Buried beside a garden pool, this foot lengthens a stub that keeps a wall post from tipping outward, and it presses on a paving slab with up to 5.2 kN at its middle or 3.8 kN at its tip. The stub is a steel tube 50 mm wide, 75 mm high and 300 mm long, welded to the post's stem, with its top 3.4 mm under the ground; measured from the stem's face, it has 7 mm cross holes at 30 and 270 mm, 15 mm below its axis, and the weld takes up the first 4 mm. To be steady the foot should reach at least 400 mm from that face, and nothing may stand above the ground. Wet soil surrounds it for years; the yearly need is 18,000.

I want a section that slides over the stub, is stiff beyond it, and doesn't cut into the slab. A lipped channel, web upward, does all three. It is roll-formed from 2.66 mm galvanised steel, 56.7 mm wide and 81.7 mm high, with 0.7 mm play round the tube. Its top comes level with the ground.

The 16 mm lips turn in under the tube. They give the foot two flat soles, and put steel where bending needs it. The sleeve starts 8 mm from the stem, clear of the weld, and is 440 mm long, so 148 mm stand beyond the stub. With the load at the tip, the moment there is 3.8 × 0.148 = 0.56 kN·m, or about 48 MPa.

Two M6 bolts through the legs hold it on the stub. Both ends are open, so water drains out.

CAD program (CadQuery, mm):

```python
"""Outer sleeve, drawn upside down: the web's outer face, level with the ground, is at z = 0, and z runs down to the slab.
x starts at the sleeve's end, 8 mm from the stem's face."""

import cadquery as cq

TUBE_W = 50
TUBE_H = 75
SLEEVE_T, SLEEVE_R, SLEEVE_PLAY, SLEEVE_LIP, WELD_ROOM = 2.66, 3, 0.7, 16, 8  # a sleeve slides on freely, and its bolts spring its legs onto the tube
SLEEVE_W, SLEEVE_H = (size + 2 * (SLEEVE_PLAY + SLEEVE_T) for size in (TUBE_W, TUBE_H))
OUTER_L = 440
BOLT_HOLE = 7
OUTER_BOLTS = [(30, -15), (270, -15)]  # from the stem's face, and above the stub's axis

section = cq.Workplane("YZ", origin=(0, 0, SLEEVE_H / 2))
bore = (
    section.rect(SLEEVE_W - 2 * SLEEVE_T, SLEEVE_H - 2 * SLEEVE_T)
    .extrude(OUTER_L)
    .edges("|X")
    .fillet(SLEEVE_R)
)
# the gap between the lips
gap = (
    section.center(0, SLEEVE_H / 2)
    .rect(SLEEVE_W - 2 * SLEEVE_LIP, SLEEVE_H)
    .extrude(OUTER_L)
)
bolt_holes = (
    cq.Workplane("XZ")
    .pushPoints([(x - WELD_ROOM, SLEEVE_H / 2 - z) for x, z in OUTER_BOLTS])
    .circle(BOLT_HOLE / 2)
    .extrude(SLEEVE_W, both=True)
)

outer_sleeve = (
    section.rect(SLEEVE_W, SLEEVE_H)
    .extrude(OUTER_L)
    .edges("|X")
    .fillet(SLEEVE_R + SLEEVE_T)
    .cut(bore)
    .cut(gap)
    .cut(bolt_holes)
)

result = outer_sleeve
```
